A plate reader's hood is open at its upper front right corner for filter changes; this part closes the opening flush and swings up 105° with under 10 N. From the instrument's centre at bench level (x right, y back, z up), the hood measures 390 × 525 mm at z = 212, leans in 1° up to z = 410, and has an R145 front curve and R30 corners; the opening starts at x = 26.5, y = −47, z = 249, has R14 lower corners and widens upward by 0.7°, to x = 24.5, y = −45 at the top, with a ledge 3.5 mm under the surface. Two torque hinges, 8 mm wide and 0.35 N m each, pivot at x = 35 and 141, y = −52, z = 405.5 with R3.5 knuckles, and take 2.9 mm tapping screws at y = −70 and −94, seat z = 397.5; a steel striker takes two more at (56,−249) and (74,−249), seat z = 296.5; 800 a year, wiped with ethanol.

The double-curved corner and 800 pieces a year suit injection moulding, in PC-ABS. The skin is 3 mm thick, which leaves 0.5 mm over the ledge.

The gap is 1.5 mm at the left and below, but 7 mm behind. The top edge lies 4.5 mm above the pivot and swings back by that much, so about 2.5 mm remains when the door stands upright. The hood's edge lies 7 mm behind the pivot and 4.5 mm above it, and at 105° the door leans back over it by 15°, so 7 cos 15° − 4.5 sin 15° − 4.5 = 1.1 mm remains there. Two notches in the rear edge reach 5 mm in front of the pivot and clear the knuckles.

Each hinge's screws are 24 mm apart, so its friction pulls on one with 0.35 / 0.024 = 15 N. They go into 6.2 mm bosses with 2.4 mm pilot holes, which end 3.2 mm short of the outer surface. The striker hangs lower, so its two posts run up into the curved skin. All bosses point straight down and are drafted, so they leave the mould along one draw.

The model, in CadQuery:

```python
"""Access door."""

import math
import cadquery as cq

WIDTH, DEPTH, HEIGHT = 390, 525, 410
SEAM = 212
BROW = 145
CORNER = 30
UPPER_DRAFT = 1
SKIN = 3
HATCH_X, HATCH_Y, HATCH_Z, HATCH_R, HATCH_DRAFT = 26.5, -47, 249, 14, 0.7  # opening of the access door
HATCH_GAP = 1.5
HINGE_GAP = 7
PIVOT_Y = -52
PIVOT_Z = 405.5
HINGE_XS = (35, 141)
LEAF_DROP = 8
LEAF_HOLES = (18, 42)
CATCH_X = 65
CATCH_Y = -232
CATCH_Z = 295
STRIKER_T, STRIKER_HOLES = 1.5, [(-9, -17), (9, -17)]


def tan(degrees):
    return math.tan(math.radians(degrees))


def trapezoid(width, height):
    top = width / 2 - height * tan(UPPER_DRAFT)
    return [(-width / 2, 0), (width / 2, 0), (top, height), (-top, height)]


def block(x, y, z):
    return cq.Workplane(origin=(x[0], y[0], z[0])).box(x[1] - x[0], y[1] - y[0], z[1] - z[0], centered=False)


def bosses(body, points, level, d, height, pilot, depth):
    """Drafted screw bosses; each point is the middle of a boss's free end, at that level."""
    places = cq.Workplane(origin=(0, 0, level)).pushPoints(points)
    boss = cq.Solid.makeCone(d / 2, d / 2 + height * tan(1), height)
    hole = cq.Solid.makeCone(pilot / 2, pilot / 2 - depth * tan(0.5), depth)
    return body.union(
        places.eachpoint(lambda loc: boss.moved(loc), useLocalCoordinates=True)
    ).cut(
        places.eachpoint(lambda loc: hole.moved(loc), useLocalCoordinates=True)
    )


def upper_body(inset):
    side = (
        cq.Workplane("YZ", origin=(-WIDTH, 0, SEAM))
        .polyline(trapezoid(DEPTH - 2 * inset, HEIGHT - SEAM - inset))
        .close()
        .extrude(2 * WIDTH)
        .edges("|X")
        .edges(">Z")
        .edges("<Y")
        .fillet(BROW - inset)
    )
    front = (
        cq.Workplane("XZ", origin=(0, DEPTH, SEAM))
        .polyline(trapezoid(WIDTH - 2 * inset, HEIGHT))
        .close()
        .extrude(2 * DEPTH)
    )
    return (
        side.intersect(front)
        .edges()
        .filter(lambda e: e.Center().z > SEAM + 1 and (abs(e.Center().x) > 1 or e.Center().y > 0))
        .fillet(CORNER - inset)
    )


def hatch(inset, rear):
    """The corner that the access door takes out of the upper shell."""
    drop = HEIGHT + 20 - HATCH_Z - inset
    plane = cq.Plane(origin=(HATCH_X + inset, HATCH_Y - rear, HEIGHT + 20), xDir=(1, 0, 0), normal=(0, 0, -1))
    return (
        cq.Workplane(plane)
        .moveTo(-drop * tan(HATCH_DRAFT), -drop * tan(HATCH_DRAFT))
        .rect(250, 280, centered=False)
        .extrude(drop, taper=HATCH_DRAFT)
        .edges("<Z")
        .fillet(HATCH_R - inset)
    )


# for the striker's screws
posts = bosses(
    cq.Workplane(),
    [(CATCH_X + x, CATCH_Y + y) for x, y in STRIKER_HOLES],
    CATCH_Z + STRIKER_T,
    6.2, 35, 2.4, 34,
).intersect(upper_body(1))

door = upper_body(0).cut(upper_body(SKIN)).intersect(hatch(HATCH_GAP, HINGE_GAP))
for x0, x1 in ((0, HINGE_XS[0] + 4.8), (HINGE_XS[1] - 4.8, HINGE_XS[1] + 4.8)):  # notches for the knuckles
    door = door.cut(block((x0, x1), (PIVOT_Y - 5, 0), (PIVOT_Z, HEIGHT)))
door = bosses(
    door,
    [(x, PIVOT_Y - y) for x in HINGE_XS for y in LEAF_HOLES],
    PIVOT_Z - LEAF_DROP,
    6.2, 10, 2.4, 9.3,
)

result = door.union(posts)
```
